In the lift of a laser marker, one block takes the lead screw's thrust and is the lower guide of four rods that carry the head.

- Datum: lower face of the screw's bearing, on the column's axis; z up, y rear.
- Bearing: 625 (5 × 16 × 5 mm). Thrust up to 150 N either way.
- Coupling: 12 mm across, directly below it.
- Rods: 8 mm, at x ±27, y ±7.5, in dry bushes 8 × 10 × 8 mm centred at z 10. Matching bushes sit 137 mm higher; the head's overhang is 2.7 N·m.
- Column: 72 × 30 mm inside; M3 × 6 mm screws through both narrow sides, 2 mm thick, at (y 0, z 8) and (-7.5, -4.5).
- Room: z -14 to 15.5.
- Limit switch: its back at y -7, M1.6 screws at x -14 ± 3.25, z 8.1.
- An 8 mm cable tube slides at x 18.5, y 0. A fixed 6 mm wire conduit stands at x -17.5, y 3, from z 8 up.
- 1,000 a year.

Bearing and bushes must keep their positions to each other, so one milled block of 6061-T6 holds them all. It measures 71.7 × 29.7 × 23 mm and fits the column with 0.3 mm of play.

The bearing drops into a 16 mm H7 seat from above and rests on a shoulder. The head's weight presses it down there: 150 N on the 58 mm² ring between 13.5 and 16 mm is 2.6 MPa. A circlip groove above holds it against upward thrust. Below the shoulder, the 13.5 mm bore clears the coupling.

The four bush seats are also bored from above, 10 mm H7 and 8 mm deep. The overhang puts 2.7 / 0.137 = 20 N on this level, about 5 N a bush. Below them the rod holes open to 8.5 mm, so only the bushes touch the rods. The lower side threads break into these holes after 4.6 mm. The 6 mm screws end 1 mm short of the rods; 8 mm ones would run into them and must not be fitted.

A front pocket takes the limit switch. The cable tube runs free in 9 mm, and the conduit stands 6 mm deep in a stepped hole that lets its wires continue down.

The model, in CadQuery:

```python
"""Bearing block. Its lower face is z 0, 9 mm below the bearing's lower face.

MID_Z, THRUST_Z and the heights in MID_SCREWS count from the marker's feet.
"""

import cadquery as cq

SIDES = (1, -1)
PITCH = {1.6: 0.35, 2: 0.4, 2.5: 0.45, 3: 0.5, 4: 0.7, 5: 0.8}  # ISO 261 coarse
LEAD_IN = 0.3
COL_W = 76
COL_D = 34
COL_WALL = 2
BLOCK_PLAY = 0.3  # in the unmachined tube
BLOCK_W, BLOCK_D, BLOCK_R = COL_W - 2 * COL_WALL - BLOCK_PLAY, COL_D - 2 * COL_WALL - BLOCK_PLAY, 2
ROD_X = 27
ROD_Y = 7.5
ROD_WAY = 8.5
RODS = [(a * ROD_X, b * ROD_Y) for a in SIDES for b in SIDES]
MID_SCREWS = [(0, 192), (-ROD_Y, 179.5)]
CABLE_X = 18.5
MID_Z, MID_H = 175, 23  # bearing block
B625 = (5, 16, 5, 8.5)
THRUST_Z = 184
CIRCLIP_SLOT = 1.1
COUPLING_WAY = 13.5
TUBE_WAYS = {"carriage": 8.1, "guide": 8.5, "free": 9}  # holes for the cable tube
LIMIT_X, LIMIT_Y, LIMIT_SET = -14, -7, 5.9
CONDUIT_AT = (-17.5, 3)
CONDUIT_BORE = 4
CONDUIT_SEAT = 6.1
CONDUIT_SINK = 6
LIMIT_W = 13.6  # pocket width
LIMIT_PITCH = 6.5  # between the mounting holes
CIRCLIP_GROOVE = 16.8  # groove diameter
GUIDE_OD = 10  # housing bore
GUIDE_L = 8  # length


def bore(body, points, d, depth):
    """H7 seats with a lead-in."""
    top = body.faces(">Z").workplane(origin=(0, 0, MID_H))
    return top.pushPoints(points).cskHole(d, d + 2 * LEAD_IN, 90, depth)


def tap(face, points, d, depth):
    """Threads; the tap drill goes two pitches further. The lower side ones open into the rod holes."""
    threads = face.pushPoints(points).circle(d / 2).extrude(depth)
    drills = face.pushPoints(points).circle((d - PITCH[d]) / 2).extrude(depth + 2 * PITCH[d])
    return threads.union(drills)


seat = THRUST_Z - MID_Z
body = (
    cq.Workplane("XY")
    .box(BLOCK_W, BLOCK_D, MID_H, centered=(True, True, False))
    .edges("|Z")
    .fillet(BLOCK_R)
    .faces(">Z")
    .workplane(origin=(0, 0, MID_H))
    .hole(COUPLING_WAY)
)
body = bore(body, [(0, 0)], B625[1], MID_H - seat)  # for bearing 625
groove = cq.Workplane("XY", origin=(0, 0, seat + B625[2])).circle(CIRCLIP_GROOVE / 2).extrude(CIRCLIP_SLOT)
body = body.cut(groove)  # DIN 472

body = body.faces(">Z").workplane(origin=(0, 0, MID_H)).pushPoints(RODS).hole(ROD_WAY)
body = bore(body, RODS, GUIDE_OD, GUIDE_L)  # for ISO 3547 bushes

body = (
    body.faces(">Z")
    .workplane(origin=(0, 0, MID_H))
    .pushPoints([(CABLE_X, 0)])
    .hole(TUBE_WAYS["free"])
    .faces(">Z")
    .workplane(origin=(0, 0, MID_H))
    .pushPoints([CONDUIT_AT])
    .cboreHole(CONDUIT_BORE, CONDUIT_SEAT, CONDUIT_SINK)
)

# Limit switch seat, open to the front face
pocket = (
    cq.Workplane("XY")
    .box(LIMIT_W, BLOCK_D / 2 + LIMIT_Y, MID_H, centered=False)
    .translate((LIMIT_X - LIMIT_W / 2, -BLOCK_D / 2, 0))
)
limit_face = cq.Workplane("ZX", origin=(LIMIT_X, LIMIT_Y, MID_H - LIMIT_SET))
limit_taps = tap(limit_face, [(0, s * LIMIT_PITCH / 2) for s in SIDES], 1.6, 5)
body = body.cut(pocket).cut(limit_taps)

# The same holes in both narrow sides
side_face = cq.Workplane("YZ", origin=(-BLOCK_W / 2, 0, 0))
side_taps = tap(side_face, [(y, z - MID_Z) for y, z in MID_SCREWS], 3, 5.5)
body = body.cut(side_taps).cut(side_taps.mirror("YZ"))

result = body
```
